The main harness of a small robot hangs in a U inside its base, then rises through the turning axis. It twists with every swivel, so its fixed end must be held high to leave it enough free length.

- Seat: the flat underside of a cast lug, with two M4 threads 10 mm apart. The lug extends 6 mm to each side of the line through them.
- The harness is tied at least 90 mm above that seat, beside the lug.
- Its bundle is 17 mm thick including tape, and hangs parallel to the axis.
- Pull of up to 30 N in any direction, repeated with each swivel.
- Fitters reach the screws from below only.
- No sharp edge may touch the wires.
- Yearly need: 1,200.

Since the seat faces down and the tie point lies far above it, the bracket hooks round the lug. Its foot lies under the lug and its tongue rises alongside, with the back of the tongue 13 mm from the screw line. That clears the lug by 7 mm.

The tongue is 110 mm high. The tie sits in notches 5.5 mm below its top, 101.5 mm above the seat.

A 30 N pull square to the tongue gives 3 N m at the bend. With 3 mm sheet, 22 mm wide, that is 3045 / 33 = about 92 MPa there, and about 155 MPa across the two screw holes, below the yield of stainless 304. Pulled along its width, the bundle tries to turn the foot with 30 × 0.0245 = 0.74 N m. One screw would resist that by friction alone; two screws 10 mm apart lock it.

The blank is cut by laser, bent once with a 3 mm inside radius, and tumbled to take the edge off.

The model, in CadQuery:

```python
"""J1 cable bracket. z = 0 is the underside of its foot, so the lug's seat lies at z = 3; the line through the screws is x = 0."""

import cadquery as cq

CLEAR = {2.5: 2.9, 3: 3.4, 4: 4.5, 5: 5.5, 6: 6.6, 8: 9, 10: 12}

J1_TIE_PITCH = 10
t, width, heel, reach, height, screw = 3, 22, 6, 16, 110, 4
holes = [(0, J1_TIE_PITCH / 2), (0, -J1_TIE_PITCH / 2)]
NOTCH = 5
NOTCH_DEPTH = 2
NOTCH_DROP = 5.5

notches = [(way * width / 2, height - NOTCH_DROP) for way in (-1, 1)]

angle = (
    cq.Workplane("XZ")
    .moveTo(-heel, 0)
    .lineTo(reach - 2 * t, 0)
    .tangentArcPoint((reach, 2 * t), relative=False)
    .lineTo(reach, height)
    .lineTo(reach - t, height)
    .lineTo(reach - t, 2 * t)
    .tangentArcPoint((reach - 2 * t, t), relative=False)
    .lineTo(-heel, t)
    .close()
    .extrude(width / 2, both=True)
)

angle = angle.cut(
    cq.Workplane("YZ").pushPoints(notches).rect(2 * NOTCH_DEPTH, NOTCH).extrude(reach)
)

foot = cq.Workplane("XY").pushPoints(holes).circle(CLEAR[screw] / 2).extrude(t)

result = angle.cut(foot)
```
